Main electronics housing of an ROV, 100 m deep in sea water (1.0 MPa outside). You're designing the barrel; its ends are closed by two equal flanges whose rims stand 310 mm apart.

Measured inward from each rim, the flange's plug is 105.84 mm across for about 9 mm, then 103.84 mm down to 28 mm. It carries two O-rings of 3 mm cord in grooves 99.2 mm across, between 13 and 24 mm in. They need about 20% squeeze. Three M3 screws lock each flange radially, 5 mm in: at 90, 210 and 330° astern, at 0, 180 and 270° ahead. The O-rings must get past those holes uncut.

Two rubber-lined clamps, 10 mm wide, grip a 114 mm outside diameter, 18 and 273 mm from the front end. Inside, carrier rings of 101.2 mm slide through, and motor controllers shed their heat into the wall. Twenty a year.

Heat rules out a plastic barrel, so it is 6061-T6, turned and black anodised. The bore is 102 mm, which lets the 101.2 mm rings slide and leaves a 6 mm wall.

Each end has two steps:
- a mouth of 106 mm, 10 mm deep, with the lock screws' holes. In it an O-ring has 3.4 mm of room for its 3 mm cord, so it passes the holes untouched.
- a seal bore of 104 mm, reaching 30 mm in. The gap to the groove's floor is 2.4 mm, which squeezes the cord by 20%.

A 2 mm taper between the steps leads the O-rings in. The lock holes lie outside the seals, so they can't leak.

The thinnest wall under pressure is 5 mm, at the seal bores. Its hoop stress is 2 × 1.0 × 57² / (57² − 52²) = 12 MPa, far below yield. The steps set the wall, not the depth. Both ends have the same profile and differ only in the angles of their holes.

CAD program (build123d, mm):

```python
"""Hull tube. z runs forward from its stern end; angles count from port, with 90 degrees on top."""

import math
from typing import NamedTuple
from build123d import *

TUBE_D, TUBE_BORE, TUBE_L = 114, 102, 310
MOUTH_D, MOUTH_L, SEAL_BORE, SEAL_L = 106, 10, 104, 30  # the O-rings pass the lock screws' holes in the mouth untouched
LOCK_IN = 5
BOW_LOCKS, STERN_LOCKS = (0, 180, 270), (90, 210, 330)  # a driver reaches those at the stern with the housing in its frame
PITCH = {2: 0.4, 2.5: 0.45, 3: 0.5, 4: 0.7, 5: 0.8, 10: 1.5}
UP = (0, 0, 1)
UNDER = (Align.CENTER, Align.CENTER, Align.MAX)


def spot(x, y, z, out=UP):
    """The mouth of a hole, or the seat of a screw's head; its z points out of the work."""
    return Plane((x, y, z), z_dir=out).location


def polar(r, angle):
    return r * math.cos(math.radians(angle)), r * math.sin(math.radians(angle))


def on_rim(r, angles, z):
    return [spot(*polar(r, a), z, (*polar(1, a), 0)) for a in angles]


class Holes(NamedTuple):
    """Like holes: d is the thread's size where they are tapped, depth is drilled, thread is tapped, sink is the countersink across."""
    spots: list
    d: float
    depth: float
    thread: float = 0
    sink: float = 0


def bore(*groups):
    for h in groups:
        with Locations(*h.spots):
            Cylinder(h.d / 2, h.thread or h.depth, align=UNDER, mode=Mode.SUBTRACT)
            if 0 < h.thread < h.depth:
                Cylinder((h.d - PITCH[h.d]) / 2, h.depth, align=UNDER, mode=Mode.SUBTRACT)
            if h.sink:
                Cone(h.d / 2, h.sink / 2, (h.sink - h.d) / 2, align=UNDER, mode=Mode.SUBTRACT)


TUBE_HOLES = [Holes([*on_rim(TUBE_D / 2, STERN_LOCKS, LOCK_IN), *on_rim(TUBE_D / 2, BOW_LOCKS, TUBE_L - LOCK_IN)], 3.4, 6)]


def section(points):
    """Half the section of a round piece, as (radius, z)."""
    with BuildSketch(Plane.XZ) as half:
        Polygon(*points, align=None)
    return half.sketch


TUBE_END = [(TUBE_D / 2, 0.5), (TUBE_D / 2 - 0.5, 0), (MOUTH_D / 2 + 0.5, 0), (MOUTH_D / 2, 1.5), (MOUTH_D / 2, MOUTH_L),
            (SEAL_BORE / 2, MOUTH_L + 2), (SEAL_BORE / 2, SEAL_L), (TUBE_BORE / 2, SEAL_L + 3)]

with BuildPart() as tube:
    revolve(section([*TUBE_END, *[(r, TUBE_L - z) for r, z in reversed(TUBE_END)]]), Axis.Z)
    bore(*TUBE_HOLES)

result = tube.part
```
